- Drives the 110-tooth, module 1 wheel that rolls a robot's forearm; centres 90 mm, wheel face 15 mm wide.
- Datum: z 0 is the end away from the motor.
- Sits on a 12.02 mm shaft with a 4 × 4 × 18 key, between a washer at z 0 and a shimmed bearing at z 22.
- A second gear, 6 mm wide with the same teeth, turns on it from z 9 to 15. Five springs between the two, 8 mm thick and 13 long when fitted (17 free), push with 204 N each along the tangent at radius 23 and take up the play.
- A 6 mm pin at radius 23 locks both gears while they are slid into mesh.
- Must pass through a 75 mm tunnel.
- Torque 19 N m in a start to full speed within 0.2 s, 33 N m at peak, reversing, in grease.
- The shop can't grind tooth flanks.
- 3,000 a year.

Centres of 90 mm with a 110-tooth wheel leave 70 teeth here. The tip diameter is 72 mm, which passes the 75 mm tunnel.

I turn it from heat-treated 42CrMo4 and hob the teeth in time with the 6 mm hole, so that the lock pin lines both gears up. The teeth are induction-hardened afterwards. They are thinned by 0.09 mm for the distortion, since the springs take up the play to 5 × 204 N × 23 mm = 23.5 N m. A start to full speed in 0.2 s asks 19 N m. Between 23.5 N m and the peak of 33 the play opens in one direction, and in the other the springs' 23.5 N m adds to the load on these teeth. That makes 56.5 N m, or 1,610 N at the pitch radius of 35 mm. On 9 mm of width the flanks then bear some 970 MPa, and induction-hardened 42CrMo4 takes about 1,100 for good.

The toothed part is 9 mm wide and leaves the wheel's other 6 mm to the second gear. That gear turns on a ground 22 mm hub and is kept there by a circlip.

Five pockets, 4.1 mm deep, hold half of each spring and leave 4.9 mm of web. They are 18 mm long, so the springs drop in slack before the gears are wound. The pin hole takes the sixth place on the circle.

A press fit of 0.02 mm backs up the key against reversing torque.

CAD program (build123d, mm):

```python
"""Roll pinion. The end away from the motor, z 0 in the brief, lies at z -91 here; z rises toward the motor."""

import math
from build123d import *

UP = (0, 0, 1)
DOWN = (0, 0, -1)
CUT = Mode.SUBTRACT


def outline(circles, inset=0):
    """The face inside a band drawn anticlockwise round circles (x, y, r); a negative r is a hollow, 0 a sharp corner."""
    circles = [(Vector(x, y), r - inset) for x, y, r in circles]
    pairs = list(zip(circles, circles[1:] + circles[:1]))
    heads = [math.atan2(b.Y - a.Y, b.X - a.X) + math.asin((r - s) / (b - a).length) for (a, r), (b, s) in pairs]
    on = lambda centre, r, head: centre + Vector(math.sin(head), -math.cos(head)) * r
    edges = []
    for k, ((a, r), (b, s)) in enumerate(pairs):
        if r:
            sweep = (heads[k] - heads[k - 1]) % math.tau - math.tau * (r < 0)
            edges.append(Edge.make_three_point_arc(*(on(a, r, heads[k - 1] + sweep * f) for f in (0, 0.5, 1))))
        edges.append(Edge.make_line(on(a, r, heads[k]), on(b, s, heads[k])))
    return Face(Wire(edges))


def oblong(x0, x1, y0, y1, r=0):
    return [(x0 + r, y0 + r, r), (x1 - r, y0 + r, r), (x1 - r, y1 - r, r), (x0 + r, y1 - r, r)]


def slab(circles, z0, z1, at=Plane.XY, inset=0):
    return Solid.extrude(at.offset(z0) * outline(circles, inset), at.z_dir * (z1 - z0))


def turned(profile, at=Plane.XY):
    """A profile of corners (diameter, height) or (diameter, height, fillet), revolved about the plane's normal."""
    with BuildPart() as part:
        with BuildSketch(Plane(at.origin, x_dir=at.x_dir, z_dir=-at.y_dir)) as half:
            with BuildLine():
                Polyline([(p[0] / 2, p[1]) for p in profile], close=True)
            make_face()
            for d, z, r in (p for p in profile if len(p) > 2):
                fillet(half.vertices().sort_by_distance((d / 2, z))[0], r)
        revolve(axis=Axis(at.origin, at.z_dir))
    return part.solid()


def rod(d, z0, z1, at=Plane.XY):
    return Solid.make_cylinder(d / 2, abs(z1 - z0), at.offset(min(z0, z1)))


def stepped(steps, lead=0.4):
    """Corners of a run of steps (diameter, from, to), with a lead-in on each edge that stands out; a negative lead makes it a bore."""
    corners = []
    for k, (d, z0, z1) in enumerate(steps):
        before, after = (abs(lead) * (not 0 <= j < len(steps) or (d - steps[j][0]) / lead > 2.2) for j in (k - 1, k + 1))
        corners += [(d - 2 * lead, z0)] * bool(before) + [(d, z0 + before), (d, z1 - after)] + [(d - 2 * lead, z1)] * bool(after)
    return corners


def sleeve(outside, inside=()):
    """A round piece from the steps of its outside and of its bore."""
    bore = stepped(inside, -0.4) if inside else [(0, outside[0][1]), (0, outside[-1][2])]
    return turned(stepped(outside) + bore[::-1])


def polar(r, degrees):
    return r * math.cos(math.radians(degrees)), r * math.sin(math.radians(degrees))


BACKLASH = 0.06
ROLL_BACKLASH = 0.09


def half_tooth(module, teeth, r, backlash=BACKLASH):
    """Half the angle that a 20 degree involute tooth takes at radius r."""
    involute = lambda a: math.tan(a) - a
    pressure, pitch_r = math.radians(20), module * teeth / 2
    return math.degrees((math.pi * module / 2 - backlash) / (2 * pitch_r) + involute(pressure) - involute(math.acos(min(pitch_r * math.cos(pressure) / r, 1))))


def tooth_gaps(module, teeth, z0, z1, backlash=BACKLASH):
    """What the hob takes from a blank; a tooth points along x."""
    pitch_r, edges = module * teeth / 2, []
    root, tip = pitch_r - 1.25 * module, pitch_r + 1.1 * module
    foot = max(root, pitch_r * math.cos(math.radians(20)))
    for k in range(teeth):
        on = lambda r, side, step=0: polar(r, 360 * (k + step) / teeth + side * half_tooth(module, teeth, r, backlash))
        edges += [Edge.make_three_point_arc(*(on(r, side) for r in (foot, (foot + tip) / 2, tip))) for side in (-1, 1)]
        edges += [Edge.make_line(on(root, side), on(foot, side)) for side in (-1, 1) if foot > root]
        edges += [Edge.make_line(on(tip, -1), on(tip, 1)), Edge.make_line(on(root, 1), on(root, -1, 1))]
    return Solid.extrude(Plane.XY.offset(z0) * Face(Wire.make_circle(tip + 1), [Wire(edges)]), (0, 0, z1 - z0))


REAR_PAD_X = 14
ROLL_PINION_TEETH = 70
ROLL_GEAR_X = (90, 105)
PINION_Z = REAR_PAD_X - ROLL_GEAR_X[1]
PINION_HUB_Z = PINION_Z + 22
PINION_SEAT_D, PINION_KEY, PINION_KEYWAY_R = 12, (4, 18), 8
SCISSOR_Z, SCISSOR_W, PINION_HUB_D = PINION_Z + 9, 6, 22
ROLL_PINION_STEPS = [(ROLL_PINION_TEETH + 2, PINION_Z, SCISSOR_Z), (PINION_HUB_D - 0.04, SCISSOR_Z, PINION_HUB_Z)]
ROLL_PINION_BORE = [(PINION_SEAT_D, PINION_Z, PINION_HUB_Z)]
SCISSOR_TURN = math.degrees(2 * ROLL_BACKLASH / (ROLL_PINION_TEETH / 2))
SPRINGS = 5
SPRING_R = 23
SPRING_D = 8
SPRING_L = 13
SPRING_FREE_L = 17
SPRING_POCKET_W, SPRING_POCKET_L, SPRING_POCKET_DEPTH = SPRING_D + 3.2, SPRING_FREE_L + 1, SPRING_D / 2 + 0.1  # the springs drop in slack
SPRING_POCKET = oblong(SPRING_R - SPRING_POCKET_W / 2, SPRING_R + SPRING_POCKET_W / 2, -SPRING_L / 2, SPRING_POCKET_L - SPRING_L / 2, 1.6)
PINION_POCKETS, SCISSOR_POCKETS = ([Plane((0, 0, SCISSOR_Z), x_dir=(*polar(1, 360 * (k + 1) / (SPRINGS + 1) - turn), 0), z_dir=way) for k in range(SPRINGS)]
                                   for way, turn in ((UP, 0), (DOWN, SCISSOR_TURN)))
LOCK_PIN_D = 6
CIRCLIP_GROOVE = (21, SCISSOR_Z + SCISSOR_W + 0.05, SCISSOR_Z + SCISSOR_W + 1.35)


def spring_pockets(planes):
    return [slab(SPRING_POCKET, -SPRING_POCKET_DEPTH, 0, plane) for plane in planes]


with BuildPart() as pinion:
    add(sleeve(ROLL_PINION_STEPS, ROLL_PINION_BORE))
    add(tooth_gaps(1, ROLL_PINION_TEETH, *ROLL_PINION_STEPS[0][1:], ROLL_BACKLASH), mode=CUT)
    add(slab(oblong(0, PINION_KEYWAY_R, -PINION_KEY[0] / 2, PINION_KEY[0] / 2), *ROLL_PINION_BORE[0][1:]), mode=CUT)  # keyway, 2 deep: the key stands 1.8 out of the shaft
    add([*spring_pockets(PINION_POCKETS), rod(PINION_HUB_D, *CIRCLIP_GROOVE[1:]) - rod(*CIRCLIP_GROOVE)], mode=CUT)
    with Locations((SPRING_R, 0, SCISSOR_Z)):
        Hole(LOCK_PIN_D / 2)

result = pinion.part
```
